- Holds a soft gripping pad at the end of two parallel links, in a two-finger gripper for household things.
- Datum: the inner link's pin; y points back along the links, x outward from the object.
- Pins: 4 mm, 22 long, upright, at x 0 and x 19. They are fixed in the links and turn in this part.
- The links' ends are 9 mm round and 14 mm high. They come from the rear and swing from 2.5 degrees inward to 26 outward.
- Pad: a silicone cup, 27 mm in diameter and 9 high, on an M3 stud 5 mm long. Its lip must lie at x -8, its centre at y -47.
- Force: about 38 N outward on the pad, and 7.4 N down from the object.
- It touches furniture and people: no sharp edges near the tip.
- 100 a year.

A fork takes the two links: a slot 14.5 mm high between cheeks of 3.75 mm, with 0.25 mm clear above and below. Its floor lies 6.5 mm ahead of the pins, so the round ends swing free.

The pad's force tries to turn the finger about its pins: 38 N x 47 mm over 19 mm gives 94 N at each. Both pin holes are printed, then reamed in line to 4.05 mm, so that the finger stays parallel.

An arm of 7 x 18 mm leads to the tip. Where it leaves the fork it bends at 38 N x 30 mm, about 9 MPa, which PA12 bears well. A domed disc of 26 mm backs the cup and gives the tip its round outside. The cup's stud goes into a melted-in M3 insert.

Rounding only the disc's outer rim would not do for furniture and people. Left square, its front rim would stand free behind the cup as a sharp edge, and the fork's outer edges would be as sharp, 15 mm behind the disc. Both are rounded to 1 mm. The fork's corners are rounded to 3 mm, so that its rounded edge runs on without a break.

The part in FreeCAD (millimetres):

```python
"""Finger. The origin is the inner link's pin; the pad faces -x."""

import FreeCAD as App
import Part
from FreeCAD import Vector

LINK_H = 14
LINK_GAP = 19
FINGER_H = 22
FINGER_L = 47
PAD_X = 8
CUP_D = 27
CUP_H = 9
PIVOT_D = 4
PIVOT_PLAY = 0.05
EDGE = 1  # rounds the edges that furniture and people can meet
X, Z = Vector(1, 0, 0), Vector(0, 0, 1)


def block(x, y, z):
    """A block between three ranges."""
    return Part.makeBox(x[1] - x[0], y[1] - y[0], z[1] - z[0], Vector(x[0], y[0], z[0]))


def about(size, middle=0):
    return (middle - size / 2, middle + size / 2)


face = CUP_H - PAD_X
tip = Vector(face, -FINGER_L, 0)

dome = Part.makeCylinder((CUP_D - 1) / 2, 10, tip, X)
dome = dome.makeFillet(8, [e for e in dome.Edges if e.CenterOfMass.x > face + 9.99])
dome = dome.makeFillet(EDGE, [e for e in dome.Edges if e.CenterOfMass.x < face + 0.01])  # the front rim, free behind the cup

bottom = -FINGER_H / 2
slot = Part.Wire([
    Part.LineSegment(Vector(0, -6, bottom), Vector(LINK_GAP, -6, bottom)).toShape(),
    Part.Arc(Vector(LINK_GAP, -6, bottom), Vector(LINK_GAP + 6, 0, bottom), Vector(LINK_GAP, 6, bottom)).toShape(),
    Part.LineSegment(Vector(LINK_GAP, 6, bottom), Vector(0, 6, bottom)).toShape(),
    Part.Arc(Vector(0, 6, bottom), Vector(-6, 0, bottom), Vector(0, -6, bottom)).toShape(),
])
points = [(-3, 0), (face, -16), (face + 8, -19), (LINK_GAP + 3, -5), (LINK_GAP + 3, 0), (-3, 0)]
web = Part.makePolygon([Vector(x, y, bottom) for x, y in points])
fork = Part.Face(slot).extrude(Z * FINGER_H).fuse(Part.Face(web).extrude(Z * FINGER_H)).removeSplitter()
fork = fork.makeFillet(3, [e for e in fork.Edges if e.BoundBox.ZLength > FINGER_H - 1 and e.CenterOfMass.y < -1])
finger = fork.makeFillet(EDGE, [e for e in fork.Edges if abs(e.CenterOfMass.z) > 1])  # round the fork's top and bottom

beam = block((face, face + 7), (-FINGER_L, -12), about(FINGER_H - 4))
beam = beam.makeFillet(2.5, [e for e in beam.Edges if e.BoundBox.YLength > 30])
finger = finger.fuse(beam).removeSplitter()
finger = finger.fuse(dome).removeSplitter()

finger = finger.cut(block((-10, LINK_GAP + 10), (-6.5, 10), about(LINK_H + 0.5)))
for x in (0, LINK_GAP):
    finger = finger.cut(Part.makeCylinder((PIVOT_D + PIVOT_PLAY) / 2, FINGER_H, Vector(x, 0, bottom), Z))
finger = finger.cut(Part.makeCylinder(2, 7, tip, X))  # M3 insert for the cup

result = finger.removeSplitter()
Part.show(result)
```
